Design the upright that holds a gearmotor's mounting plate in line with a crank shaft. Take x from the shaft's axis and z from the underside of the block that carries the shaft.

- Block: 19 mm thick, its edge face 20.5 mm from the shaft's axis. At z = 9 it has M4 threads at x = -20.7 and 19.3, and 3 mm dowels standing 3 mm out at x = -15 and 13.5.
- Motor plate: its underside lies at z = 63.5. It has M4 clearance holes at x = -20.5 and 2, and 3 mm dowel holes at x = -15.3 and -3.2, all 25.25 mm from the shaft's axis.
- Above z = 58 a swinging part comes as close as x = 8.
- The coupling between motor and shaft must stay within reach of a hex key.
- Load: 1.1 N m about the shaft's axis, and a 0.2 kg motor.
- 100 a year.

The motor has to stand well clear of the block, and the coupling must stay open to a key. A single flat upright on one side does both. It is milled from 9.5 mm plate in 6061-T6, 60 mm tall.

Its shape is an L. The foot is 50.5 mm wide, to take block screws 40 mm apart. Above it the upright narrows to 32 mm and ends at x = 6.5, 1.5 mm short of the swinging part. The inner corner has a 5.5 mm radius, which an 11 mm cutter leaves.

Torsion is light: 1.1 N m on a 32 x 9.5 mm section gives about 1.4 MPa. The thickness comes from the M4 threads in the top end, which keep 2.75 mm of metal on each side.

Dowels fix the position at both joints. The block's dowels slide into 3.05 mm holes, and the top end is reamed for pressed ones. The motor then returns to the same line after service.

CAD program (FreeCAD, mm):

```python
"""Motor bracket, drawn lying on the face that meets the block (z = 0 here). x is the brief's.

The foot's lower end is at y = 0, which is the brief's z = 3.5, and the upright rises toward -y.
"""

import FreeCAD as App
import Part
from FreeCAD import Vector
from math import radians, sqrt, tan

PITCH = {2: 0.4, 2.5: 0.45, 3: 0.5, 4: 0.7, 5: 0.8}
CLEAR = {2: 2.4, 2.5: 2.9, 3: 3.4, 4: 4.5, 5: 5.5}
LEAD_IN = 0.3
PRESS = 0.02
DOWEL_D, DOWEL_L, DOWEL_SUNK, DOWEL_SLIP = 3, 8, 5, 0.05
BRACKET_T = 9.5
BRACKET_L = 60
BRACKET_LEFT, BRACKET_RIGHT, BRACKET_FOOT, BRACKET_FOOT_L, BRACKET_R = -25.5, 6.5, 25, 17.5, 5.5
BRACKET_SCREWS_X, BRACKET_SCREW_INSET, PLATE_SCREWS_X = (-20.7, 19.3), 5.5, (-20.5, 2)
BRACKET_DOWELS_X, PLATE_DOWELS_X = (-15, 13.5), (-15.3, -3.2)
UP = Vector(0, 0, 1)
DOWN = Vector(0, 0, -1)
BOTTOM = Vector(0, -1, 0)


class Holes:
    """Like holes in one face. way points out of it, at lists the mouths."""

    def __init__(self, kind, way, at, d, depth, through=False):
        self.kind = kind  # drill, tap or ream
        self.way = way
        self.at = at
        self.d = d
        self.depth = depth
        self.through = through

    @property
    def pilot(self):
        """Diameter and full depth of the drill that goes first."""
        if self.kind == "tap":
            pitch = PITCH[self.d]
            return round(self.d - pitch, 2), self.depth + 3 * pitch
        if self.kind == "ream":
            return round(self.d - 0.2, 1), self.depth + 1
        return self.d, self.depth

    @property
    def countersink(self):
        return self.d + 2 * LEAD_IN if self.kind == "ream" else 0

    def places(self):
        return [App.Placement(p, App.Rotation(Vector(0, 0, 1), self.way)) for p in self.at]


BRACKET_HOLES = {
    "cross block screws": Holes("drill", UP, [Vector(x, -BRACKET_SCREW_INSET, BRACKET_T) for x in BRACKET_SCREWS_X], CLEAR[4], BRACKET_T, True),
    "motor plate screws": Holes("tap", BOTTOM, [Vector(x, -BRACKET_L, BRACKET_T / 2) for x in PLATE_SCREWS_X], 4, 10),
    "cross block dowels": Holes("ream", DOWN, [Vector(x, -BRACKET_SCREW_INSET, 0) for x in BRACKET_DOWELS_X], DOWEL_D + DOWEL_SLIP, DOWEL_L - DOWEL_SUNK + 1),
    "motor plate dowels": Holes("ream", BOTTOM, [Vector(x, -BRACKET_L, BRACKET_T / 2) for x in PLATE_DOWELS_X], DOWEL_D - PRESS, DOWEL_SUNK),
}


def drill(shape, table):
    """Cuts each group of holes. Threads stand at their major diameter, and blind holes end in the drill's point."""
    for holes in table.values():
        r, sink, (pilot, deep) = holes.d / 2, holes.countersink / 2, holes.pilot
        side = [(sink, 0), (r, r - sink)] if sink else [(r, 0)]
        side.append((r, -holes.depth))
        if holes.through:
            side.append((0, -holes.depth))
        else:
            side += [(pilot / 2, -holes.depth), (pilot / 2, -deep)] if pilot < holes.d else []
            side.append((0, -deep - pilot / 2 / tan(radians(59))))
        points = [Vector(x, 0, z) for x, z in [(0, 0), *side, (0, 0)]]
        tool = Part.Face(Part.makePolygon(points)).revolve(Vector(0, 0, 0), Vector(0, 0, 1), 360)
        for place in holes.places():
            shape = shape.cut(tool.transformed(place.toMatrix()))
    return shape


def bracket_outline():
    start = Vector(BRACKET_RIGHT, -BRACKET_FOOT_L - BRACKET_R, 0)
    end = Vector(BRACKET_RIGHT + BRACKET_R, -BRACKET_FOOT_L, 0)
    reach = BRACKET_R * (1 - 1 / sqrt(2))
    middle = Vector(BRACKET_RIGHT + reach, -BRACKET_FOOT_L - reach, 0)
    corners = [
        end,
        Vector(BRACKET_FOOT, -BRACKET_FOOT_L, 0),
        Vector(BRACKET_FOOT, 0, 0),
        Vector(BRACKET_LEFT, 0, 0),
        Vector(BRACKET_LEFT, -BRACKET_L, 0),
        Vector(BRACKET_RIGHT, -BRACKET_L, 0),
        start,
    ]
    edges = [Part.LineSegment(a, b).toShape() for a, b in zip(corners, corners[1:])]
    edges.append(Part.Arc(start, middle, end).toShape())
    return Part.Face(Part.Wire(edges))


part = bracket_outline().extrude(UP * BRACKET_T)
result = drill(part, BRACKET_HOLES)
Part.show(result)
```
